The lid of a parts washer stays up on two arms that fold at a knee, and this is the arm between knee and lid, with 115 mm between its 6 mm pins. At the lid it turns in a lug 26.6 mm wide inside, whose web lies 18.8 mm from the pin's axis; at the knee it meets a lower arm, a channel 23 mm wide with the outside of its web 10 mm from its pin line, which must fold into it and must be stopped about 8 degrees past the straight position. A person leaning on the open lid puts 345 N of thrust through the stay, cleaner splashes it, the pivots must stay free for years, and 3,000 a year are wanted.

A channel takes the thrust on two cheeks and lets the lower arm fold in between them. It is 26 mm wide outside and 23.6 mm inside, which leaves 0.3 mm a side in the lug and over the lower arm.

The arm is its own stop. Its web runs on 20 mm behind the knee, with its inner face 12.8 mm from the pins. In the straight position 2.8 mm remain to the lower arm's web; at 7.7 degrees past it they touch.

The web's outside lies 14 mm from the pins and the arm ends 7 mm beyond the upper one. That corner swings at 15.7 mm, inside the lug's 18.8 mm.

In 1.2 mm DC01 the pins press with 345 / (2 x 6 x 1.2) = 24 MPa. The arm is laser-cut, bent, tumbled and zinc-plated: 80 microns of powder would take half of the 0.3 mm play in its 6.3 mm holes.

The model, in OpenSCAD:

```openscad
// Upper arm. Its tail meets the lower arm's web just past centre.

$fn = 96;

THIN = 1.2;
PIN_HOLE = 6.3;
UPPER_L = 115;
UPPER_W = 26;
UPPER_BACK = 14;
ARM_END = 7;
ARM_CHEEK = 7;
STOP_TAIL = 20;

CHEEK_R = 5;
eps = 0.01;

length = UPPER_L;
width = UPPER_W;
back = UPPER_BACK;
tail = STOP_TAIL;

// Rectangle that stands on y = 0, with its two lower corners rounded.
module trough(width, depth, r) {
    hull() {
        for (x = [r - width / 2, width / 2 - r])
            translate([x, r]) circle(r);
        translate([-width / 2, r]) square([width, depth - r]);
    }
}

// U section that stands on its web, by its outside sizes.
module channel(width, depth, t = THIN) {
    difference() {
        trough(width, depth, 2 * t);
        translate([0, t]) trough(width - 2 * t, depth, t);
    }
}

// Side view of the arm, y to the right and z up, with its pin holes.
module cheek() {
    difference() {
        hull() {
            translate([-length - ARM_END, -back - eps])
                square([tail + length + ARM_END, 1]);
            for (y = [-length - ARM_END + CHEEK_R, tail - CHEEK_R])
                translate([y, ARM_CHEEK - CHEEK_R]) circle(CHEEK_R);
        }
        for (y = [0, -length])
            translate([y, 0]) circle(d = PIN_HOLE);
    }
}

intersection() {
    translate([0, tail + eps, -back])
        rotate([90, 0, 0])
            linear_extrude(tail + length + ARM_END + 2 * eps)
                channel(width, back + ARM_CHEEK + eps);
    rotate([90, 0, 90])
        linear_extrude(width + 2, center = true)
            cheek();
}
```
